Behind a robot's elbow, motors drive hollow shafts through one spur stage each. This is the driven gear; a robot has two, so 800 are made a year.

Datum: the shoulder on the shaft that the gear is pushed against, z away from it.
- Pinion: 48 teeth, module 2.5, 20°, its axis 165 mm away, its teeth from z = 6 to 24.
- Shaft: 55.02 mm, with a key 6 wide and 16 long standing 2.5 mm proud.
- On one shaft the shoulder is a bearing's inner ring, 67 mm across; on the other it is a 64 mm collar. Outside 72 mm, a plate with screw heads stands up to z = 5.3 and doesn't turn.
- Room: 229 mm across, centred on the shaft.
- Torque up to 66 Nm, both ways, at up to 1,820 rpm, in oil.
- It must run true and stay put without a nut.

The centre distance fixes the count: 2 × 165 / 2.5 − 48 = 84 teeth, 215 mm over the tips, which leaves 7 mm to the wall.

66 Nm at the 105 mm pitch radius is 0.63 kN, only about 35 MPa at the root of an 18 mm wide tooth. Wear over years of reversing decides the steel: 16MnCr5, case-hardened. The blank is turned and hobbed, the bore ground after hardening, and the flanks ground by a gear maker.

The fixed screw heads reach 5.3 mm. A hub 6 mm long and 64 mm across touches only the inner ring and holds the toothed disc 0.7 mm clear of them.

The bore is 54.98 mm, so it presses on with 0.04 mm of grip, which centres the wheel and holds it along the shaft. The keyway is cut right through and clears the key's top by 0.5 mm, so that the key drives and doesn't push the gear off centre.

Over the keyway the hub is only 1.5 mm thick. A hard case from both sides would leave hardly any tough core there, and the press fit could crack it. Bore, keyway and hub are therefore masked with stop-off paint before the gear is carburised, so that only the teeth and the disc's faces take the case. The keyway's sides stay softer, but 66 Nm at the shaft's surface is 2.4 kN, and on the 10 mm of the key between its round ends that is about 96 MPa, which the uncased steel bears easily.

The part in build123d (millimetres):

```python
"""Rear wheel, drawn the other way up from the brief: z = 0 is the toothed face far from the shoulder, and the hub's end at z = 24 meets the shoulder."""

import math
from collections import namedtuple
from functools import cache
from build123d import *

LEAD_IN = 0.5
SNUG = 0.02  # comes off the bore; the shaft is as much over its nominal size
BACK_CUT = 12  # width of the cut behind a flange
SEAL_LEAD = 1.2
MODULE, BACKLASH = 2.5, 0.06  # the backlash comes off each gear of a pair
WHEEL_TEETH = 84
REAR_WIDTH = 18
REAR_HUB = 6
MITRE_MODULE = 3
MITRE_TEETH = 22
KEY_WIDTH = 6
Bearing = namedtuple("Bearing", "bore outside width")
BEARINGS = {"6307": Bearing(35, 80, 21), "6011": Bearing(55, 90, 18), "6020": Bearing(100, 150, 24), "6202": Bearing(15, 35, 11), "22310": Bearing(50, 110, 40),
            "6012": Bearing(60, 95, 18), "6708": Bearing(40, 50, 6), "6705": Bearing(25, 32, 4)}
MITRE_BEARING, HUB_BEARING, SUPPORT_BEARING, IDLER_BEARING, PIVOT_BEARING, STEADY_BEARING, *_ = BEARINGS.values()


def on_x(x, way=1, y=0, z=0):
    return Plane((x, y, z), (0, 1, 0), (way, 0, 0))


def polar(radius, degrees):
    return radius * math.cos(math.radians(degrees)), radius * math.sin(math.radians(degrees))


def grid(long, wide, u=0, v=0):
    return [(u + a * long / 2, v + b * wide / 2) for a, b in ((-1, -1), (1, -1), (1, 1), (-1, 1))]


def oblong(long, wide, radius=0, u=0, v=0):
    return [(*corner, radius) for corner in grid(long, wide, u, v)]


def strokes(corners):
    """The lines (start, end) and arcs (start, middle, end) of a closed outline."""
    bends = []
    for before, here, after in zip(corners[-1:] + corners[:-1], corners, corners[1:] + corners[:1]):
        spot, radius = Vector(*here[:2]), here[2] if len(here) > 2 else 0
        back, on = (Vector(*before[:2]) - spot).normalized(), (Vector(*after[:2]) - spot).normalized()
        if radius:
            half = math.acos(back.dot(on)) / 2
            leg = radius / math.tan(half)
            bends.append((spot + back * leg, spot + (back + on).normalized() * (radius / math.sin(half) - radius), spot + on * leg))
        else:
            bends.append((spot,))
    out = []
    for bend, following in zip(bends, bends[1:] + bends[:1]):
        out += [bend] * (len(bend) == 3) + [(bend[-1], following[0])] * ((bend[-1] - following[0]).length > 1e-6)
    return out


def outline(corners, at=Plane.XY):
    edges = [(Edge.make_line if len(stroke) == 2 else Edge.make_three_point_arc)(*map(at.from_local_coords, stroke)) for stroke in strokes(corners)]
    return Face(Wire(edges))


def turned(profile, at=Plane.XY, mode=Mode.ADD):
    """Revolves a profile (radius, height) about the normal of at."""
    revolve(outline(profile, Plane(at.origin, at.x_dir, -at.y_dir)), Axis(at.origin, at.z_dir), mode=mode)


def ring(outside, inside, low, high, at=Plane.XY, mode=Mode.ADD):
    turned([(inside / 2, low), (outside / 2, low), (outside / 2, high), (inside / 2, high)], at, mode)


def prism(corners, low, high, at=Plane.XY, mode=Mode.ADD):
    extrude(outline(corners, at.offset(low)), high - low, dir=at.z_dir, mode=mode)


def pilot_depth(kind, size, depth, rough):
    """How deep the drill goes ahead of a tap or reamer."""
    return depth + (3 * (size - rough) if kind == "tap" else 2)


def drill_point(across, angle=140):
    return across / 2 / math.tan(math.radians(angle / 2))


@cache
def cutter(kind, size, depth, rough):
    """What a feature takes away at one spot."""
    with BuildPart() as room:
        if kind == "pad":
            prism(oblong(*size), 0, depth + 2)
        elif kind in ("pocket", "gap"):
            prism(oblong(*size), -depth, 1)
        elif kind == "groove":
            for more, mode in ((rough, Mode.ADD), (-rough, Mode.SUBTRACT)):
                prism(oblong(size[0] + more, size[1] + more, size[2] + more / 2), -depth, 1, mode=mode)
        elif kind == "arc":
            radius, span = size
            with BuildSketch() as slot:
                SlotArc(Edge.make_three_point_arc(*(polar(radius, side * span / 2) for side in (-1, 0, 1))), rough)
            extrude(slot.sketch, depth, dir=(0, 0, -1))
        elif kind in ("face", "sink"):
            ring(size, 0, 0, depth + 2 * (kind == "face"))
        elif kind == "bore":
            turned([(0, -depth), (size / 2, -depth), (size / 2, -LEAD_IN), (size / 2 + LEAD_IN, 0), (0, 0)])
        elif kind == "spigot":
            turned([(size / 2, -depth), (rough / 2 + 1, -depth), (rough / 2 + 1, 0), (size / 2 - LEAD_IN, 0), (size / 2, -LEAD_IN)])
        elif kind == "lead":
            turned([(0, -depth), (size / 2, -depth), (size / 2 + SEAL_LEAD, 0), (0, 0)])
        elif kind == "back":
            ring(*(rough + 2, size) if rough > size else (size, 0), -depth - BACK_CUT, -depth)
        elif kind == "notch":
            prism([(0, -depth), (depth + 2, 2), (-depth - 2, 2)], -size / 2, size / 2, on_x(0))
            for end in (-size / 2, size / 2):
                revolve(outline([(0, -depth), (0, 2), (math.copysign(depth + 2, -end), 2)], on_x(end)), Axis((end, 0, 0), (0, 0, 1)), 180)
        elif kind == "drill":
            turned([(0, -depth - drill_point(size, rough)), (size / 2, -depth), (size / 2, 1), (0, 1)])
        else:
            core, deep = rough, pilot_depth(kind, size, depth, rough)
            turned([(0, -deep - drill_point(core)), (core / 2, -deep), (core / 2, -depth), (size / 2, -depth), (size / 2, 1), (0, 1)])
    return room.part.solid()


def machine(features):
    """Cuts the features into the piece that is being built."""
    rooms = [cutter(f.kind, f.size, f.depth, f.rough).moved(f.at.location * Pos(*spot)) for f in features for spot in f.spots]
    add(rooms, mode=Mode.SUBTRACT)


Turning = namedtuple("Turning", "outside inside grooves threads features teeth keyway mitre", defaults=[(), (), (), (), None, None, None])
Teeth = namedtuple("Teeth", "count start end phase module backlash", defaults=[MODULE, BACKLASH])  # phase: pitches from +x to the first tooth


def flank(steps):
    """The points (radius, z) along a list of steps."""
    points = [point for step in steps for point in ((step[0] / 2, step[1]), (step[-1 if len(step) > 3 else 0] / 2, step[2]))]
    return [point for point, before in zip(points, [None] + points) if point != before]


def turned_profile(turning):
    """The closed profile, with a lead-in on every square outside corner."""
    outer = flank(turning.outside)
    corners = outer + (flank(turning.inside) or [(0, outer[0][1]), (0, outer[-1][1])])[::-1]
    profile = []
    for before, here, after in zip(corners[-1:] + corners[:-1], corners, corners[1:] + corners[:1]):
        come, go = Vector(*here) - Vector(*before), Vector(*after) - Vector(*here)
        if here[0] and come.normalized().cross(go.normalized()).Z > 0.999 and min(come.length, go.length) > 1.5 * LEAD_IN:
            profile += [tuple(Vector(*here) + way.normalized() * LEAD_IN)[:2] for way in (-come, go)]
        else:
            profile.append(here)
    return profile


def tip_size(teeth):
    return MODULE * (teeth + 2)


def half_gap(radius, module, teeth, backlash):
    """Half the angle between two 20 degree involute teeth, at a radius."""
    pitch, pressure = module * teeth / 2, math.radians(20)
    here = math.acos(min(pitch * math.cos(pressure) / radius, 1))
    return math.degrees(math.pi / 2 / teeth + backlash / 2 / pitch - math.tan(pressure) + pressure + math.tan(here) - here)


def tooth_gap(module, teeth, backlash=BACKLASH):
    """One flank of a gap that lies about +x: root, middle, and a point past the tip."""
    pitch = module * teeth / 2
    return [polar(radius, half_gap(radius, module, teeth, backlash)) for radius in (pitch - 1.25 * module, pitch, pitch + 1.2 * module)]


def gap_outline(points, place):
    left, right = ([place(u, side * v) for u, v in points] for side in (1, -1))
    return Face(Wire([Edge.make_three_point_arc(*left), Edge.make_line(left[2], right[2]), Edge.make_three_point_arc(*right[::-1]), Edge.make_line(right[0], left[0])]))


MITRE_RADIUS = MITRE_MODULE * MITRE_TEETH / 2
MITRE_GAP = tooth_gap(MITRE_MODULE, MITRE_TEETH * math.sqrt(2))


def on_back_cone(u, v):
    """A point of the heel's tooth outline, seen from the apex."""
    return Vector(u / math.sqrt(2), v, u / math.sqrt(2) - 2 * MITRE_RADIUS)


def turn(turning):
    """Builds a turned piece: blank, grooves, teeth, keyway, then what mill and drill add."""
    turned(turned_profile(turning))
    for across, start, end in turning.grooves:
        ring(400, across, start, end, mode=Mode.SUBTRACT)
    if turning.teeth:
        count, start, end, phase, module, backlash = turning.teeth
        gap = gap_outline(tooth_gap(module, count, backlash), lambda u, v: Vector(u, v, start))
        extrude([gap.rotate(Axis.Z, (k + 0.5 + phase) * 360 / count) for k in range(count)], end - start, dir=(0, 0, 1), mode=Mode.SUBTRACT)
    if turning.mitre is not None:
        gap = loft([gap_outline(MITRE_GAP, lambda u, v: on_back_cone(u, v) * share) for share in (0.55, 1.08)], ruled=True, mode=Mode.PRIVATE)
        add([gap.rotate(Axis.Z, (k + 0.5 + turning.mitre) * 360 / MITRE_TEETH) for k in range(MITRE_TEETH)], mode=Mode.SUBTRACT)
    if turning.keyway:
        width, reach = turning.keyway
        prism(oblong(reach, width, 0, reach / 2), turning.outside[0][1], turning.outside[-1][2], mode=Mode.SUBTRACT)
    if turning.features:
        machine(turning.features)


def keyway(bore, width=KEY_WIDTH):
    return width, bore / 2 + 3


WHEEL_LENGTH = REAR_WIDTH + REAR_HUB
HUB_SHOULDER = 64
# Bore, keyway and hub are masked before carburising: the hub is only 1.5 mm thick over the keyway
REAR_WHEEL = Turning([(tip_size(WHEEL_TEETH), 0, REAR_WIDTH), (HUB_SHOULDER, REAR_WIDTH, WHEEL_LENGTH)], [(HUB_BEARING.bore - SNUG, 0, WHEEL_LENGTH)],
                     teeth=Teeth(WHEEL_TEETH, 0, REAR_WIDTH, 0.5), keyway=keyway(HUB_BEARING.bore))

with BuildPart() as piece:
    turn(REAR_WHEEL)

result = piece.part
```
